A robot's light gripping tool needs its upright main plate. Datum: the mounting flange's centre, seen from the front; y up.

- Above: a top plate with its underside at y = −20; M5 screws come down at x = ±45.
- Front: two 12 mm gussets, centred at x = ±88, with M5 threads at y = −70 and −140.
- Behind: a motor at (10, −122), with pilot 22 and four M4 on a 42 mm square. A bearing block, M6 at (−12, −187) and (32, −187). A valve bracket, M6 at (−78, −212) and M5 at (−56, −212).
- Left edge: a hose clip, M8, at y = −168.
- From the block a 16 mm shaft comes forward at (10, −272); stay clear.

The belt pulls with up to 430 N between motor and block. Users like spare fixing points. 1,000 a year.

All parts meet on one flat plate, and motor and bearing block must stay square to each other for the belt. So it is milled from 6061 tooling plate, which comes flat. It measures 188 × 205 mm, flush with the gussets' outer faces, and ends at y = −225, 39 mm above the shaft.

The edges decide the thickness. M5 threads in the top and an M8 thread in the side need metal round them, and 15 mm leaves 3.5 mm beside the M8. Under a belt pull of 430 N the plate hardly bends.

Motor, block and bracket hang behind on screws from the front, with heads sunk flush; only the bracket's M5 comes from behind. The motor's pilot hole is reamed to 22 mm. Gusset screws pass through from behind. Three M6 threads in counterbores and one M5 thread are spare. The plate is tumbled to break its edges, then anodised.

The part in build123d (millimetres):

```python
"""Face plate."""

import math
from collections import namedtuple
from functools import cache
from build123d import *

BREAK = 0.5  # lead-in of turned edges
PITCH = {3: 0.5, 4: 0.7, 5: 0.8, 6: 1, 8: 1.25, 10: 1.5, 12: 1.75, 16: 2, 20: 2.5, 24: 3}
CLEAR = {3: 3.4, 4: 4.5, 5: 5.5, 6: 6.6, 8: 9, 10: 11, 12: 13.5, 16: 17.5, 24: 25}
HEAD = {3: 5.5, 4: 7, 5: 8.5, 6: 10, 8: 13, 10: 16, 12: 18, 16: 24}
NOTCH_DEPTH = 2
TOOL_W, TOOL_TOP, TOOL_Y, TOOL_T, TOOL_DROP = 188, 20, -40, 15, 225
TOOL_X = 10
TOOL_MOTOR_Z = -122
ADD, CUT = Mode.ADD, Mode.SUBTRACT
WAYS = {"+X": (1, 0, 0), "-X": (-1, 0, 0), "+Y": (0, 1, 0), "-Y": (0, -1, 0), "+Z": (0, 0, 1), "-Z": (0, 0, -1)}


def facing(way, x=0, y=0, z=0):
    """The plane through a point that looks along an axis."""
    return Plane((x, y, z), x_dir=WAYS["+Y" if way[1] == "X" else "+X"], z_dir=WAYS[way])


def on(plane, x=0, y=0, z=0, turn=0, flip=False):
    """A plane moved within its own axes, turned about its normal, and perhaps turned over."""
    return Plane(plane.location * Pos(x, y, z) * Rot(0, 0, turn) * Rot(180 * flip, 0, 0))


def polar(r, angle, x=0, y=0):
    return x + r * math.cos(math.radians(angle)), y + r * math.sin(math.radians(angle))


def corners(w, h):
    return [(w / 2, h / 2), (-w / 2, h / 2), (-w / 2, -h / 2), (w / 2, -h / 2)]


def outline(points):
    """A closed outline through (x, y) or (x, y, corner radius)."""
    stops = []
    for k, point in enumerate(points):
        here = Vector(*point[:2])
        if len(point) < 3:
            stops.append([here])
            continue
        a, b = ((Vector(*points[i % len(points)][:2]) - here).normalized() for i in (k - 1, k + 1))
        half = math.acos(a.dot(b)) / 2
        leg = point[2] / math.tan(half)
        stops.append([here + a * leg, here + (a + b).normalized() * point[2] * (1 / math.sin(half) - 1), here + b * leg])
    return chain(stops)


def hull(circles):
    """The outline of a belt round circles (x, y, r), given counter-clockwise."""
    def normal(a, b):
        return math.degrees(math.atan2(b[1] - a[1], b[0] - a[0]) - math.acos((a[2] - b[2]) / math.dist(a[:2], b[:2])))

    stops = []
    for k, c in enumerate(circles):
        start = normal(circles[k - 1], c)
        wrap = (normal(c, circles[(k + 1) % len(circles)]) - start) % 360
        stops.append([Vector(*polar(c[2], start + wrap * f, *c[:2])) for f in (0, 0.5, 1)])
    return chain(stops)


def chain(stops):
    """A face from corners and three-point arcs, joined by straight lines."""
    edges = []
    for stop, after in zip(stops, stops[1:] + stops[:1]):
        if len(stop) == 3:
            edges.append(Edge.make_three_point_arc(*stop))
        if (after[0] - stop[-1]).length > 1e-6:
            edges.append(Edge.make_line(stop[-1], after[0]))
    return Face(Wire(edges))


def oblong(w, h, r=0, x=0, y=0):
    return outline([(x + u, y + v, r) if r else (x + u, y + v) for u, v in corners(w, h)])


def pad(profile, at, depth, mode=ADD, taper=0, edge=0):
    """Extrudes a profile from a plane; edge rounds its far end."""
    solid = extrude(at * profile, abs(depth), dir=at.z_dir * math.copysign(1, depth), taper=taper, mode=Mode.PRIVATE).solid()
    if edge:
        end = solid.faces().sort_by(Axis(at.origin, at.z_dir))[-1 if depth > 0 else 0]
        solid = solid.fillet(edge, end.edges())
    add(solid, mode=mode)


def turn(profile, at=Plane.XY, mode=ADD, arc=360):
    """Revolves (r, z) or (r, z, corner radius) about a plane's normal."""
    revolve(at.location * (Plane.XZ * outline(profile)), Axis(at.origin, at.z_dir), arc, mode=mode)


Seat = namedtuple("Seat", "name at d rise inner mouth", defaults=(0, 0))  # a round face with the room above it; mouth: height of a fit's lead-in
Flat = namedtuple("Flat", "name at w h rise")
Holes = namedtuple("Holes", "name at spots kind d depth rise pitch", defaults=(0, 0))  # drill, spot, ream, tap, tap through
Gland = namedtuple("Gland", "name at bore w depth")  # an O-ring's groove in a face
Notch = namedtuple("Notch", "name at length")  # a gauge's 90 degree V along x, open at both ends
DRILL_POINT = 1 / math.tan(math.radians(59)) / 2  # a 118 degree point, in diameters


def drilled(h):
    """Diameter and full depth of the drill that starts a hole."""
    pitch = h.pitch or PITCH.get(h.d, 0)
    if h.kind.startswith("tap"):
        return round(h.d - pitch, 1), h.depth + 3 * pitch
    return (h.d - 0.2, h.depth + 2 * (h.d <= 25)) if h.kind == "ream" else (h.d, h.depth)


@cache
def hole_form(kind, d, depth, rise, pitch):
    core, deep = drilled(Holes("", None, (), kind, d, depth, rise, pitch))
    full = depth + 2 * (pitch or PITCH[d]) if kind == "tap through" else depth
    step = [(core / 2, full), (core / 2, deep)] if core < d else []
    with BuildPart() as form:
        turn([(r, -z) for r, z in [(0, -rise), (d / 2, -rise), (d / 2, full), *step, (0, deep + core * DRILL_POINT * (kind != "spot"))]])
    return form.part.solid()


def swarf(f):
    """The solids that a feature takes away."""
    if isinstance(f, Holes):
        return [hole_form(*f[3:]).moved(on(f.at, x, y).location) for x, y in f.spots]
    if isinstance(f, Seat):
        r = f.d / 2
        lead = [(r, f.mouth - BREAK), (r + BREAK, f.mouth)] + [(r, f.mouth)] * (f.rise > f.mouth) if f.mouth else []
        profile = [(f.inner / 2, 0), (r, 0), *lead, *[(r, f.rise)] * (f.rise > f.mouth), (f.inner / 2, f.rise)]
        return [Solid.revolve(f.at.location * (Plane.XZ * outline(profile)), 360, Axis(f.at.origin, f.at.z_dir))]
    if isinstance(f, Gland):
        return [Solid.revolve(f.at.location * (Plane.XZ * oblong(f.w, f.depth, 0, (f.bore + f.w) / 2, -f.depth / 2)), 360, Axis(f.at.origin, f.at.z_dir))]
    if isinstance(f, Notch):
        vee = Plane.YZ.offset(-f.length / 2) * outline([(0, -NOTCH_DEPTH), (NOTCH_DEPTH + 1, 1), (-NOTCH_DEPTH - 1, 1)])
        return [Solid.extrude(f.at.location * vee, f.at.x_dir * f.length)]
    profile, height = (oblong(f.w, f.h, 10), f.rise) if isinstance(f, Flat) else (key_outline(f.w, f.length), -f.depth)
    return [Solid.extrude(f.at * profile, f.at.z_dir * height)]


def machine(features):
    """Faces and bores first, then the holes."""
    for holes in (False, True):
        if solids := [s for f in features if isinstance(f, Holes) == holes for s in swarf(f)]:
            add(solids, mode=CUT)


def key_outline(w, length):
    return hull([((w - length) / 2, 0, w / 2), ((length - w) / 2, 0, w / 2)])


def sunk_screws(name, at, spots, m, through):
    """Clearance holes with counterbores for cap screws."""
    return [Holes(name, at, spots, "drill", CLEAR[m], through + 1), Holes(f"{name}, heads", at, spots, "spot", HEAD[m] + 1, m)]


GUSSET_T = 12
GUSSET_X = (TOOL_W - GUSSET_T) / 2
TOP_SCREWS = [(s * x, y) for x, y in ((45, TOOL_Y + TOOL_T / 2), (GUSSET_X, TOOL_Y - 38)) for s in (-1, 1)]
FACE_OUTLINE = [(-TOOL_W / 2, -TOOL_DROP), (TOOL_W / 2, -TOOL_DROP), (TOOL_W / 2, -TOOL_TOP), (-TOOL_W / 2, -TOOL_TOP)]
GUSSET_SCREWS = [(s * GUSSET_X, z) for s in (-1, 1) for z in (-70, -140)]
TOOL_MOTOR_SPOTS = [(TOOL_X + u, TOOL_MOTOR_Z + v) for u, v in corners(42, 42)]
BLOCK_SCREWS, VALVE_PLATE_BOLT, VALVE_PLATE_SCREW = [(TOOL_X + u, -187) for u in (-22, 22)], (-78, -212), (-56, -212)
SPARE_SEATS, SPARE_THREAD = [(-34, -60), (62, -60), (78, -212)], (56, -212)  # for other attachments; short screws keep the seats clean
FACE_CLIP = on(facing("-X", -TOOL_W / 2, -168, -TOOL_T / 2), turn=118)
FACE_PLATE_CUTS = [Holes("motor pilot", Plane.XY, [(TOOL_X, TOOL_MOTOR_Z)], "ream", 22, TOOL_T + 1),
                   *sunk_screws("motor screws", Plane.XY, TOOL_MOTOR_SPOTS, 4, TOOL_T), *sunk_screws("block screws", Plane.XY, BLOCK_SCREWS, 6, TOOL_T),
                   Holes("spare seats", Plane.XY, SPARE_SEATS, "spot", HEAD[6] + 1, 6), Holes("spare threads", Plane.XY, SPARE_SEATS, "tap through", 6, TOOL_T),
                   *sunk_screws("valve plate bolt", Plane.XY, [VALVE_PLATE_BOLT], 6, TOOL_T),
                   Holes("gusset screws", Plane.XY, GUSSET_SCREWS, "drill", CLEAR[5], TOOL_T + 1),
                   Holes("lower threads", Plane.XY, [VALVE_PLATE_SCREW, SPARE_THREAD], "tap through", 5, TOOL_T),
                   Holes("top screws", facing("+Y", 0, -TOOL_TOP, -TOOL_T / 2), [(x, 0) for x, _ in TOP_SCREWS[:2]], "tap", 5, 12),
                   Holes("clip thread", FACE_CLIP, [(0, 0)], "tap", 8, 12)]
points = FACE_OUTLINE
z0 = -TOOL_T
z1 = 0
features = FACE_PLATE_CUTS

with BuildPart() as part:
    pad(outline(points), Plane.XY.offset(z0), z1 - z0)
    machine(features)

result = part.part
```
